A counterweight lever runs parallel to a crane's tie, a box tube 60 mm high and 40 mm wide with 8 mm corner radii, and must swing with it. An arm that stands square on the tube's side has to reach the lever's inner face, 220 mm from the tube's centreline, and take an M16 × 40 bolt there through a 3 mm washer and the 12 mm lever. The lever pulls on it with about 1.2 kN, up or down across the tube, 226 mm from the centreline; each crane has two such arms, 400 a year.

This is a short cantilever with a thread in its end, so a length of S235 flat bar does it: sawn, tapped and welded, with no other machining.

The bar is 200 mm long, from the tube's side at 20 mm to the lever at 220 mm. It stands 35 mm high on the tube. The flat between the corner radii is 44 mm, so 4.5 mm is left above and below for the weld. Along the tube it is 60 mm wide, which lengthens the weld and spreads the pull on the tube's thin wall.

At the weld the moment is 1.2 kN × 206 mm = 247 N·m. The section modulus is 60 × 35² / 6 = 12,250 mm³, so the stress is 20 MPa, which leaves room for jolts.

The bolt enters 25 mm, and the M16 thread is 29 mm deep, so it clamps the lever before it can bottom.

The model, in CadQuery:

```python
"""Cross bar. Origin: on the tube's side, 20 mm from its centreline; X runs along the tube, Z out to the lever."""

import math
import cadquery as cq

TIE_W = 40
CROSS_W = 60
CROSS_T = 35
LEVER_Y = 220
PITCH = {4: 0.7, 5: 0.8, 6: 1, 8: 1.25, 10: 1.5, 12: 1.75, 16: 2, 20: 2.5}
TAP_DRILL = {4: 3.3, 5: 4.2, 6: 5, 8: 6.8, 10: 8.5, 12: 10.2, 16: 14, 20: 17.5}
CROSS_THREAD = (16, 29)


def tan(degrees):
    return math.tan(math.radians(degrees))


def pilot_depth(m, depth):
    return depth + math.ceil(3 * PITCH[m])


def tapped(m, depth):
    """A blind thread down -Z with its pilot hole."""
    r, deep = TAP_DRILL[m] / 2, pilot_depth(m, depth)
    return (
        cq.Workplane("XZ")
        .polyline([(0, 0), (m / 2, 0), (m / 2, -depth), (r, -depth), (r, -deep), (0, -deep - r / tan(59))])
        .close()
        .revolve(360, (0, 0, 0), (0, 1, 0))
    )


length = LEVER_Y - TIE_W / 2
result = (
    cq.Workplane("XY")
    .box(CROSS_W, CROSS_T, length, centered=(True, True, False))
    .cut(tapped(*CROSS_THREAD).translate((0, 0, length)))
)
```
